Middle gear of a toy robot's drive. It runs on a fixed 1.5 mm steel pin between two thrust faces 11.9 mm apart; heights are from the lower one.

- Driven by a nylon pinion: 10 teeth, module 0.5, profile shift +0.35, at heights 0.1 to 2.3. Above it, on the same shaft, a disc 14.6 mm across reaches height 4.3.
- Drives a nylon gear: 36 teeth, module 0.5, shift -0.35, at heights 5.95 to 8.95.
- Both centre distances are 11.5 mm, and each mesh reduces speed by 3.6.
- The housing leaves 9.6 mm of radius round the pin.
- About 520 rpm, and up to 13 mN m with the motor stalled. Greased, closed in, no upkeep.
- 200,000 a year.

A reduction of 3.6 from 10 teeth asks for 36, and the same again needs a 10-tooth pinion on top. Ten teeth would be deeply undercut, so the pinion is shifted by +0.35 and the large gear by -0.35, which keeps both centres at 11.5 mm.

At stall the pinion's teeth carry 13 / 2.5 = 5.2 N. Over the mating gear's 3 mm, with a form factor of 0.3, that is about 12 MPa. Acetal takes it, and it runs well against nylon and steel.

The large gear is 1.8 mm wide and stays below the driver's disc. A plain 6.3 mm neck passes that disc with about 1 mm to spare. The pinion runs on to the top, so the gear is 11.5 mm long with 0.4 mm of end play. The bore is 1.65 mm.

It is injection moulded in one piece, so the two sets of teeth can't slip. The web is thinned to 1.2 mm.

The model, in FreeCAD:

```python
"""Compound gear; z = 0 is its underside, drawn 0.1 above the lower thrust face."""

import FreeCAD as App
import Part
from FreeCAD import Vector
from math import acos, cos, degrees, pi, radians, sin, sqrt, tan

DRAFT = 0.5  # degrees, on the neck; the bore is straight
MODULE = 0.5
SMALL = 10
LARGE = 36
SHIFT = 0.35
BACKLASH = 0.06
BOX_H = 7.75
BOX_WALL = 1.2
GEAR_PIN = (1.5, 14)
RUN = 0.15
PAD_FACE = BOX_H - BOX_WALL - 0.6  # from the middle of the housing to each thrust face
GEAR_ROOM = 2 * PAD_FACE - 0.4  # the gear's length: the room between the thrust faces, less the end play
SMALL_TIP = 3.1
GEAR_W = 1.8
SMALL_L = 6.2


def toward(start, length, angle):
    return Vector(start[0] + length * cos(radians(angle)), start[1] + length * sin(radians(angle)), 0)


def slope(angle):
    return tan(radians(angle))


def pin(d, start, end, draft=DRAFT):
    """A round boss along z: d across at end, wider toward start."""
    length = end - start
    return Part.makeCone(d / 2 + length * slope(draft), d / 2, length, Vector(0, 0, start))


def bore(d, mouth, end, lead=0.25):
    """A hole for a steel pin, with its lead-in."""
    cone = Part.makeCone(d / 2 + lead, d / 2, lead, Vector(0, 0, mouth))
    return cone.fuse(Part.makeCylinder(d / 2, end - mouth - lead, Vector(0, 0, mouth + lead)))


def gear(teeth, shift, tip=None):
    """Involute teeth, the first one on +x."""
    r = MODULE * teeth / 2
    base, root, tip = r * cos(radians(20)), r + MODULE * (shift - 1.25), tip or r + MODULE * (1 + shift)

    def involute(radius):
        return sqrt((radius / base) ** 2 - 1) - acos(base / radius)

    def half(radius):
        return degrees((MODULE * (pi / 2 + 2 * shift * slope(20)) - BACKLASH) / (2 * r) + involute(r) - involute(max(radius, base)))

    def at(radius, way, k):
        return toward((0, 0), radius, 360 * k / teeth + way * half(radius))

    start = max(base, root)
    radii = [start, (start + tip) / 2, tip]
    edges = []
    for k in range(teeth):
        rise = [at(radius, -1, k) for radius in radii]
        fall = [at(radius, 1, k) for radius in reversed(radii)]
        if root < base:
            edges.append(Part.LineSegment(at(root, -1, k), rise[0]).toShape())
        edges.append(Part.Arc(*rise).toShape())
        edges.append(Part.LineSegment(rise[-1], fall[0]).toShape())
        edges.append(Part.Arc(*fall).toShape())
        if root < base:
            edges.append(Part.LineSegment(fall[-1], at(root, 1, k)).toShape())
        edges.append(Part.LineSegment(at(root, 1, k), at(root, -1, (k + 1) % teeth)).toShape())
    return Part.Face(Part.Wire(edges))


compound = gear(LARGE, -SHIFT).extrude(Vector(0, 0, GEAR_W))
floor = Vector(0, 0, GEAR_W - 0.6)
recess = Part.makeCylinder(7, 0.6, floor).cut(Part.makeCylinder(2.8, 0.6, floor))
compound = compound.cut(recess)
compound = compound.fuse(pin(2 * SMALL_TIP + 0.1, GEAR_W - 1, GEAR_ROOM - SMALL_L)).removeSplitter()
small = gear(SMALL, SHIFT, SMALL_TIP).extrude(Vector(0, 0, SMALL_L))
small.translate(Vector(0, 0, GEAR_ROOM - SMALL_L))
compound = compound.fuse(small).removeSplitter()
compound = compound.cut(bore(GEAR_PIN[0] + RUN, 0, GEAR_ROOM))

result = compound
Part.show(result)
```
